Sheets of this kind, stacked 170 mm long, form the iron of a 12-tooth servo motor stator. The stack is held by a housing bored to 125 mm, which has to grip it against 62 N m at 120 °C without a key; aluminium grows 0.14 mm more than steel on that diameter. A ten-pole rotor 66.5 mm across turns inside at up to 4,000 rpm and puts about 0.8 T into the bore. Each tooth takes a coil of 1.25 mm wire laid by a needle that enters between the tooth tips, and an insulating end piece that needs a 3 mm locating hole at 58 mm from the axis, on the tooth's centre line. At 340 sheets a motor, the year takes 1,020,000.

At 4,000 rpm the field in the iron changes at 5 × 4,000 / 60 = 333 Hz, so solid iron would overheat. The sheets are 0.5 mm M400-50A, and a million a year of one outline is stamping work.

The outside is 125.2 mm: 0.2 mm tight when cold and still 0.06 mm at 120 °C. The bore is 68 mm, for a running gap of 0.75 mm.

Teeth are 11 mm wide with parallel sides. Each collects 17.8 mm of the bore, so 0.8 T becomes 0.8 × 17.8 / 11 = 1.3 T, short of saturation. Half of that flux turns each way into the yoke, for which 7.3 mm at the slot corners is ample. The slot mouth is 3 mm, wide enough for the needle and narrow enough to keep the field even. The 3 mm holes sit behind the teeth, where the flux divides, and also take the stacking pins.

CAD program (CadQuery, mm):

```python
"""Stator lamination."""

import math
import cadquery as cq

PUNCH_R = 0.25  # corners of the tooth tips, where the mouth opens into the slot
TEETH = 12
SHEET = 0.5
STATOR_D, STATOR_BORE = 125, 68
SHRINK = 0.2  # the housing goes on at 160 C, and is still 0.06 tight at 120 C
TOOTH_W, TOOTH_TIP, YOKE, SLOT_MOUTH, SLOT_R = 11, 36.5, 55, 3, 0.5
PEG_CIRCLE = 116
PEG_HOLE = 3
HALF_TOOTH = 180 / TEETH


def tan(angle):
    return math.tan(math.radians(angle))


def turn(point, angle):
    """A point (x, y) turned about the origin."""
    c, s = math.cos(math.radians(angle)), math.sin(math.radians(angle))
    return point[0] * c - point[1] * s, point[0] * s + point[1] * c


SLOT_TOP, SLOT_FLOOR = (turn((u, TOOTH_W / 2), -HALF_TOOTH)[0] for u in (TOOTH_TIP, YOKE))


def on_flank(x, inset=0):
    """The point of a slot's wall at x along the slot, or inset from the wall."""
    return x, (TOOTH_W / 2 + inset) / math.cos(math.radians(HALF_TOOTH)) - x * tan(HALF_TOOTH)


def slot_corners():
    """A stator slot about +x, from inside the bore round its walls and back."""
    side = [(STATOR_BORE / 2 - 2, -SLOT_MOUTH / 2), (SLOT_TOP, -SLOT_MOUTH / 2), on_flank(SLOT_TOP), on_flank(SLOT_FLOOR)]
    return side + [(x, -y) for x, y in reversed(side)]


slot = (
    cq.Workplane("XY")
    .polyline(slot_corners())
    .close()
    .extrude(SHEET)
    .edges("|Z")
    .filter(lambda e: abs(e.Center().y) > SLOT_MOUTH)
    .fillet(SLOT_R)
    .edges("|Z")
    .filter(lambda e: abs(e.Center().y) < SLOT_MOUTH / 2 + 0.1 and e.Center().x > STATOR_BORE / 2)
    .fillet(PUNCH_R)
)

lamination = (
    cq.Workplane("XY")
    .circle((STATOR_D + SHRINK) / 2)
    .circle(STATOR_BORE / 2)
    .polarArray(PEG_CIRCLE / 2, 0, 360, TEETH)
    .circle(PEG_HOLE / 2)  # for the stacking pins and the pegs of the insulating end pieces
    .extrude(SHEET)
)
for k in range(TEETH):
    lamination = lamination.cut(slot.rotate((0, 0, 0), (0, 0, 1), (2 * k + 1) * HALF_TOOTH))

result = lamination
```
